- In a microscope stage, carries a knob's rotation up to a rack that moves the stage 51 mm, in four turns at most.
- Datum: its top face, z down.
- Turns on a fixed brass support with 7.47 mm journals at z 0 to 10 and 53.5 to 63.5.
- Top face runs on a nylon washer, 8.4 x 16 mm, with 25 N.
- Rack: module 0.5, teeth slanted 18 degrees to suit a right-handed pinion, from z 0.5 to 3.5. Its distance from the axis can be set to suit.
- Knob: 9.5 mm bore from z 58.5, then M9 x 0.5 from z 72.5 to 75.5. It is screwed along to set the drag, then locked by two M3 set screws at z 69.5.
- Nothing may reach below z 75.5.
- Up to 60 N mm at the end stop; 800 a year.

Pinion and tube are one piece, so there is no joint to slip. It is turned from free-cutting steel, with the bore reamed first; the outside, thread and hobbed teeth then run true to it. Chrome plating protects the visible length.

The bore is 7.5 mm and the outside 9.47 mm, a wall of just under 1 mm. The hob needs a tooth root above that outside diameter. Twenty teeth give a 9.26 mm root and 21 give 9.79 mm, so I take 21. They feed 34.7 mm a turn, or 51 mm in 1.5 turns.

A 9.6 mm boss stands 0.3 mm above the teeth and keeps their edges off the nylon washer.

The tube is 75 mm long. Its last 4.3 mm is reduced to 9 mm for the thread, so the set screws bear on plain tube above it.

CAD program (CadQuery, mm):

```python
"""Y pinion tube. Origin on its top face, with z up: the brief's depths are negative here."""

from math import acos, atan, cos, degrees, pi, radians, sin, tan
import cadquery as cq

CEILING_Z = -10  # this, BLOCK_Z, Y_PINION_TOP and TUBE_END count from the top face of the stage's plate; they only give the tube's length
MODULE, PRESSURE_ANGLE, HELIX, BACKLASH = 0.5, 20, 18, 0.02  # the pinion is right-handed
FACE_MODULE = MODULE / cos(radians(HELIX))
FACE_PRESSURE = atan(tan(radians(PRESSURE_ANGLE)) / cos(radians(HELIX)))
TOOTH_PITCH = pi * FACE_MODULE
Y_TEETH = 21
Y_BOSS_D = 9.6
BOSS_H = 0.3
WASHER_T = 1
BLOCK_H = 5
BLOCK_Z = CEILING_Z - BLOCK_H
SUPPORT_HEX_H = 2.5
TUBE_D = 9.5
TUBE_BORE = 7.5
PLAY = 0.03
Y_PINION_TOP, Y_PINION_H = BLOCK_Z - SUPPORT_HEX_H - WASHER_T, 4
TUBE_END = -93.5
TUBE_THREAD = 9
TUBE_NECK_L = 4.3


def polar(r, angle):
    return (r * cos(radians(angle)), r * sin(radians(angle)))


def section(*points):
    """Half the section of a turned piece, from (diameter, z) corners."""
    return cq.Workplane("XZ").polyline([(d / 2, z) for d, z in points]).close()


def pinion_outline(plane, teeth):
    """Involute outline in the face, with a tooth on the plane's +x."""
    pitch_r = FACE_MODULE * teeth / 2
    base_r, root_r, tip_r = pitch_r * cos(FACE_PRESSURE), pitch_r - 1.25 * MODULE, pitch_r + MODULE

    def half_tooth(r):
        roll = acos(min(1, base_r / r))
        return degrees((TOOTH_PITCH / 2 - BACKLASH) / (2 * pitch_r) + tan(FACE_PRESSURE) - FACE_PRESSURE - tan(roll) + roll)

    wheel = plane.moveTo(*polar(root_r, -half_tooth(root_r)))
    for i in range(teeth):
        at, step = 360 * i / teeth, 360 / teeth
        rising, falling = (
            [polar(r, at + side * half_tooth(r)) for r in (root_r, base_r, pitch_r, tip_r)] for side in (-1, 1)
        )
        wheel = (
            wheel.lineTo(*rising[1])
            .threePointArc(rising[2], rising[3])
            .threePointArc(polar(tip_r, at), falling[3])
            .threePointArc(falling[2], falling[1])
            .lineTo(*falling[0])
            .threePointArc(polar(root_r, at + step / 2), polar(root_r, at + step - half_tooth(root_r)))
        )
    return wheel.close()


def twist(teeth, rise):
    """Degrees by which a pinion's teeth wind over a rise."""
    return degrees(rise * tan(radians(HELIX)) / (FACE_MODULE * teeth / 2))


def pinion(teeth, foot, top):
    """Helical teeth between two heights; at z = 0 a tooth would lie on +x."""
    plane = cq.Workplane("XY", origin=(0, 0, foot)).transformed(rotate=(0, 0, twist(teeth, foot)))
    return pinion_outline(plane, teeth).twistExtrude(top - foot, twist(teeth, top - foot))


TUBE_L = Y_PINION_TOP - TUBE_END

d, neck = TUBE_D - PLAY, TUBE_NECK_L - TUBE_L
tube = (
    section(
        (0, 0), (Y_BOSS_D, 0), (Y_BOSS_D, -Y_PINION_H / 2), (d, -Y_PINION_H / 2), (d, neck), (TUBE_THREAD, neck),
        (TUBE_THREAD, 0.3 - TUBE_L), (TUBE_THREAD - 0.6, -TUBE_L), (0, -TUBE_L))
    .revolve(360, (0, 0, 0), (0, 1, 0))
    .union(pinion(Y_TEETH, -Y_PINION_H, -BOSS_H))
    .faces(">Z").workplane(origin=(0, 0, 0))
    .hole(TUBE_BORE)
)

result = tube
```
